This rod works as a valve: it slides through a seal and lets pilot air escape shortly before a conveyor's carriage reaches its rear end.

Measure from the inner face of the plate that carries it. The plate is 8 mm thick and tapped M6; a washer and nut outside need 8.6 mm. The seal is a PTFE slipper ring for a 6 mm rod, 2.2 wide. Its middle is 63.4 mm from the plate at the forward end of the stroke and 38.4 at the rear end. Air must begin to pass when that distance has dropped to 49.4, and go on passing to the rear end. Before that the rod must seal.

Between the plate and the seal a wiper also seals on the rod, and the flutes must never reach it: at the forward end it extends to 33.4 mm from the plate. Beyond the seal lies a 6.6 mm hole, whose floor is 70 mm from the plate at the rear end. There the carriage's buffers give up to 1.4 mm more. The switching point is trimmed at assembly. 6 bar, 120 strokes a minute, 600 a year.

A groove all round would let the slipper ring drop in and be cut. So the rod keeps its full diameter under the seal, and the air passes in four flutes, each 1 mm wide and deep.

- The flutes begin 50.5 mm from the plate, at the seal's far edge when it must open, and run back 16 mm. At the rear end they still reach past both sides of the seal, and at the forward end they stop 1.1 mm short of the wiper.
- From there to 64.5 mm the rod is plain, so it seals up to the forward end. A short taper follows, for entering the seal.
- The whole rod is 85 mm: 11 outside the plate, 8 in it and 66 beyond, which leaves 4 mm to the hole's floor, and 2.6 when the buffers give.
- The M6 thread is 20 mm long. A slot in its end turns the rod to trim the switching point and holds it against the nut.
- It is stainless, ground to 5.96 mm and hard chromed for the seal.

The model, in build123d:

```python
"""Return trip rod, along z from its slotted end; the plate's inner face is at z = 19."""

import math
from collections import namedtuple
from build123d import *

Slot = namedtuple("Slot", "width depth")
THREAD_LEAD = 0.7  # chamfer at the start of a thread
FIT = 0.04  # the rod is ground so much under 6 mm
BODY_L = 145
END = BODY_L / 2
PLATE_T = 8
PORT_GAP = 25
PORT_PLATE_X = -END - PORT_GAP  # inner faces
TRIP_D = 6
TRIP_BORE_DEPTH = 36.5
TRIP_SEAL_W = 2.2
TRIP_SEAL_X = TRIP_BORE_DEPTH - TRIP_SEAL_W / 2 - END
STUD_OUT, TRIP_THREAD_L = 11, 20
TRIP_X = PORT_PLATE_X - PLATE_T - STUD_OUT
TRIP_L, TRIP_GROUND, TRIP_LEAD_D, TRIP_LEAD_L = 85, TRIP_D - FIT, 5.2, 1.5  # the tip clears its room's floor with the rod turned in; ground before chrome
TRIP_OUTLINE = [(TRIP_D, 0, THREAD_LEAD), (TRIP_D, TRIP_THREAD_L), (TRIP_GROUND, TRIP_THREAD_L), (TRIP_GROUND, TRIP_L - TRIP_LEAD_L), (TRIP_LEAD_D, TRIP_L)]
TRIP_SLOT = Slot(1, 1.2)  # a driver in it sets the rod and holds it against its nut
FLUTE, FLUTE_COUNT, FLUTE_SAW = Slot(1, 1), 4, 12  # their ends run out on the saw's arc
FLUTE_RUN_OUT = math.sqrt(FLUTE.depth * (FLUTE_SAW - FLUTE.depth))
RETURN_TRIP_AT = 11
RETURN_FLUTE_L = 16
RETURN_FLUTE_Z = TRIP_SEAL_X + TRIP_SEAL_W / 2 - RETURN_TRIP_AT - TRIP_X
RETURN_FLUTES = (RETURN_FLUTE_Z - RETURN_FLUTE_L + FLUTE_RUN_OUT, RETURN_FLUTE_Z - FLUTE_RUN_OUT)


def corners(outline):
    """An outline with its chamfers drawn out, without the end points on the axis."""
    points, out = [(0, outline[0][1]), *outline, (0, outline[-1][1])], []
    for before, (d, z, *size), after in zip(points, points[1:], points[2:]):
        if not size:
            out.append((d, z))
            continue
        for other in (before, after):
            run = math.hypot((other[0] - d) / 2, other[1] - z)
            out.append((d + (other[0] - d) * size[0] / run, z + (other[1] - z) * size[0] / run))
    return out


def section(points):
    """The half section through these (diameter, z) points."""
    with BuildSketch(Plane.XZ) as sketch:
        with BuildLine():
            Polyline([(d / 2, z) for d, z in points], close=True)
        make_face()
    return sketch.sketch


def solid_section(outline):
    return section([(0, outline[0][1]), *corners(outline), (0, outline[-1][1])])


def cut_slot(slot, length):
    """A driver slot across the end at z = 0."""
    Box(length + 2, slot.width, slot.depth, align=(Align.CENTER, Align.CENTER, Align.MIN), mode=Mode.SUBTRACT)


def trip_rod(start, end):
    with BuildPart() as rod:
        revolve(solid_section(TRIP_OUTLINE), Axis.Z)
        cut_slot(TRIP_SLOT, TRIP_D)
        for k in range(FLUTE_COUNT):
            with BuildSketch(Plane.XZ.rotated((0, 0, k * 360 / FLUTE_COUNT))):
                with Locations(((TRIP_GROUND + FLUTE_SAW) / 2 - FLUTE.depth, (start + end) / 2)):
                    SlotCenterToCenter(end - start, FLUTE_SAW, rotation=90)
            extrude(amount=FLUTE.width / 2, both=True, mode=Mode.SUBTRACT)
    return rod.part


result = trip_rod(*RETURN_FLUTES)
```
